The round drum in a robot's cast base holds a moving loop of cables and is open at the bottom. This part closes it.

1. The opening is 372 mm wide. Round it lies a flat seat in a recess of 414 mm.
2. The seat has six M6 threads on a radius of 197 mm, at 30°, 90° and so on.
3. The pedestal's top lies 14 mm below the seat. Everything, screw heads included, must stay clear of it.
4. The loop may rest on the part: a few kilograms.
5. Water that gets into the drum must run out. Under the base it can escape outward at 60°, 180° and 300°.
6. Indoors, sometimes wet. 1,500 a year.

A flat disc does all of this, so I laser-cut it from 6 mm S235 and have it zinc plated against the water.

Its diameter is 412 mm, which leaves 1 mm all round in the recess and covers the seat. Six 7 mm holes take the M6 screws with some play, as nothing needs the disc to be centred.

The height adds up closely: 6 mm of plate and 6 mm of screw head use 12 of the 14 mm above the pedestal. From 8 mm of plate up, the heads would touch the pedestal and have to be sunk.

Three 12 mm drain holes lie on a radius of 178 mm, at 60°, 180° and 300°. Their outer edges come to 184 mm, just inside the drum's wall at 186, so little water stays at the rim. It leaves where the way out under the base is open.

Straight from the laser, these holes would have sharp edges, and the moving loop could chafe on them. So before the disc is plated, they get a 1 mm chamfer on the side that faces the loop. The chamfers reach out to 185 mm, still inside the drum's wall. The disc must be fitted with this side up.

The part in CadQuery (millimetres):

```python
"""Base floor."""

import math
import cadquery as cq


def ring(radius, count, first=0.0, centre=(0, 0)):
    return arc(radius, [first + 360 * k / count for k in range(count)], centre)


def arc(radius, angles, centre=(0, 0)):
    return [(centre[0] + radius * math.cos(math.radians(a)), centre[1] + radius * math.sin(math.radians(a))) for a in angles]


FLOOR_D = 412
FLOOR_SCREWS, FLOOR_DRAINS = ring(197, 6, 30), ring(178, 3, 60)

BASE_FLOOR_T = 6

plate = (
    cq.Workplane("XY")
    .circle(FLOOR_D / 2)
    .extrude(BASE_FLOOR_T)
    .faces(">Z")
    .workplane(origin=(0, 0, 0))
    .pushPoints(FLOOR_DRAINS)
    .hole(12)
)
plate = plate.faces(">Z").edges(cq.selectors.RadiusNthSelector(0)).chamfer(1)  # the cable loop moves over these edges
plate = plate.faces(">Z").workplane(origin=(0, 0, 0)).pushPoints(FLOOR_SCREWS).hole(7)

result = plate
```
